Once a motor's coils are in their slots, each slot's mouth must be shut, so that no wire can reach the rotor or touch bare steel. This part does it for one of the twelve slots; 36,000 are needed a year.

All radii are from the motor's axis.

- Rotor surface: 13.25 mm, turning at up to 24,000 rpm.
- Tooth tips: their undersides are flat at 14.1 mm, with a mouth 1.8 mm wide between them.
- Slot: 5.4 mm wide at 14.1 mm, each side leaning outward by 15°, with corners rounded to 1.2 mm.
- A 0.2 mm insulating liner covers the slot's sides, but only from 15.3 mm outward. The steel between it and the tips is bare.
- The core is 75 mm long, and the liner stands out 2 mm at each end.
- Winding: 220 V between phases, up to 130 °C, then varnished and baked.

A flat strip would shut the mouth but leave the slot's sides bare between 14.1 and 15.3 mm radius, with wires beside them. So the wedge is a U, with its base under the tooth tips and its legs pointing outward.

The legs end at 17.6 mm radius and lie inside the liner, overlapping it by 17.6 - 15.3 = 2.3 mm. Wires that press outward push the legs against the liner and keep the joint closed.

The flat of the base is 3.4 mm wide. Over a 1.8 mm mouth it rests on 0.8 mm of tooth tip at each side, and it stays 0.85 mm clear of the rotor.

Aramid paper, 0.25 mm thick, stands the 130 °C and the varnish oven. It is cut as a strip and folded hot. At 79 mm it ends flush with the liner, 2 mm beyond the core at each end.

The part in build123d (millimetres):

```python
"""Slot wedge."""

from math import cos, radians, tan
from build123d import *

CORE_L = 75
SLOTS = 12
TOOTH = 2.1
SLOT_IN = 14.1
SLOT_OUT = 21
SLOT_R = 1.2
LINER, CUFF, WEDGE_T, WEDGE_H = 0.2, 2, 0.25, 3.5


def slope(angle):
    return tan(radians(angle))


SLOT_LEAN = 180 / SLOTS


def slot_flank(r, inset=0):
    """Half the width of a stator slot at r, between parallel-sided teeth."""
    return r * slope(SLOT_LEAN) - (TOOTH / 2 + inset) / cos(radians(SLOT_LEAN))


def slot_section(inset=0, mouth_inset=0):
    near, far = [(r, slot_flank(r, inset)) for r in (SLOT_IN + mouth_inset, SLOT_OUT - inset)]
    with BuildSketch() as slot:
        Polygon((near[0], -near[1]), (far[0], -far[1]), far, near, align=None)
        fillet(slot.vertices(), SLOT_R - inset)
    return slot.sketch


# It shuts the slot under the tooth tips; its legs lap inside the liner.
with BuildPart() as wedge:
    with BuildSketch(Plane.XY.offset(-CUFF)):
        add(slot_section(LINER))
        add(slot_section(LINER + WEDGE_T, WEDGE_T), mode=Mode.SUBTRACT)
        split(bisect_by=Plane.YZ.offset(SLOT_IN + WEDGE_H), keep=Keep.BOTTOM)
    extrude(amount=CORE_L + 2 * CUFF)

result = wedge.part
```
